A terminal clamp in a circuit breaker needs its moving part, which draws the wire forward against a fixed copper plate.

- Datum: the plate's rear face, on the screw's axis. The plate is 1.2 mm thick and 8 mm wide, and the wire lies behind it.
- Wire: up to 7.9 mm across. The clamp must also shut to under 0.2 mm, so that no fine strand escapes.
- Screw: M5 x 0.8. It turns in place with its tip on the plate's front face; its flange starts 14.2 mm in front of the datum.
- Guides: 13.3 mm apart across the plate.
- Room along the wire: 4.7 mm inward and 4.1 mm outward from the axis. Behind the datum: 11.3 mm.
- A shutter travels with the part, hooked round its front and back by lugs 0.7 mm thick.
- Load: 2.5 Nm on the screw, or 2.5 / (0.2 x 0.005) = 2,500 N.
- Dry indoor air; 3,000,000 pieces a year.

The part must pull 2,500 N round a plate and carry its own thread, at three million a year. A strip of 2 mm steel folded into a box does both.

- **Thread:** the strip's ends lap in front of the plate and are tapped together. Two laps of 2 mm give 4 / 0.8 = 5 turns, where one would give 2.5. The screw passes through both, so the box can't open and needs no weld.
- **Hardening:** a thin wire loads the middle of the rear wall. The side walls are no thicker, so they clamp its ends only in part. With 11 mm between their middles and 12.4 mm of length, that is 2,500 x 11 / 8 x (2 - 11 / 23.4) / 5.6 = 940 MPa. Soft sheet would yield, so the cage is carbonitrided after forming, with 550 HV still reached 0.4 mm deep. Even with no help from the soft core, that case sees 940 / (1 - 0.6³) = 1,200 MPa, and it yields only above about 1,400. Zinc plating follows, then baking against embrittlement.
- **Width:** 13 mm outside, so the guides keep it from turning with the screw. The 9 mm inside passes the plate.
- **Travel:** it opens to 8 mm. Shut, its 1 mm inner corners meet the plate's edges at about 0.15 mm. The laps then end 0.95 mm short of the screw's flange, enough for the shutter's lug.

The model, in build123d:

```python
"""Cage. A folded box whose lapped ends carry five turns of thread

X runs forward along the screw's axis and Z outward along the wire. The brief's datum lies at X = 24.
"""

from contextlib import contextmanager
from build123d import *

SHOULDER = 44
DRAFT = 0.5
PLAY = 0.15
SEAT_PLAY = 0.05
MOUTH_X = (16, 24)
SCREW_D = 5
PLATE_X = MOUTH_X[1]
PLATE_T = 1.2
CAGE_T = 2
CAGE_R = 1
CAGE_W = 13
CAGE_ENDS = (-4.5, 3.9)
CUT = Mode.SUBTRACT
CAGE_BACK, CAGE_FRONT = MOUTH_X[0] - CAGE_T / 2, PLATE_X + PLATE_T + PLAY + CAGE_T / 2
CAGE_SIDE, CAGE_LAP = (CAGE_W - CAGE_T) / 2, CAGE_FRONT + CAGE_T + SEAT_PLAY
CAGE_LINE = [(CAGE_FRONT, 3.5), (CAGE_FRONT, -CAGE_SIDE), (CAGE_BACK, -CAGE_SIDE), (CAGE_BACK, CAGE_SIDE),
             (CAGE_LAP, CAGE_SIDE), (CAGE_LAP, -CAGE_SIDE)]


@contextmanager
def layer(start, end, mode=Mode.ADD, taper=DRAFT, plane=Plane.XY):
    """A sketch at start, extruded to end; it narrows on the way by the draft."""
    with BuildSketch(plane.offset(start), mode=Mode.PRIVATE) as outline:
        yield outline
    way = plane.z_dir * (end - start)
    solids = [Solid.extrude(face, way) for face in outline.sketch.faces()]
    if taper:
        root = Plane(plane.offset(start).origin, z_dir=way)
        solids = [s.draft(s.faces() - s.faces().filter_by(plane), root, taper) for s in solids]
    add(solids, mode=mode)


def band(line, thickness, radius=None):
    """The edge view of a bent strip; the inside radius is one thickness unless given."""
    with BuildLine(mode=Mode.PRIVATE) as centre:
        FilletPolyline(*line, radius=(radius or thickness) + thickness / 2)
    trace(centre.line, thickness)


with BuildPart() as cage:
    with layer(*CAGE_ENDS, taper=0):
        band(CAGE_LINE, CAGE_T, CAGE_R)
    with layer(PLATE_X, SHOULDER, CUT, 0, Plane.YZ):
        Circle(SCREW_D / 2)

result = cage.part
```
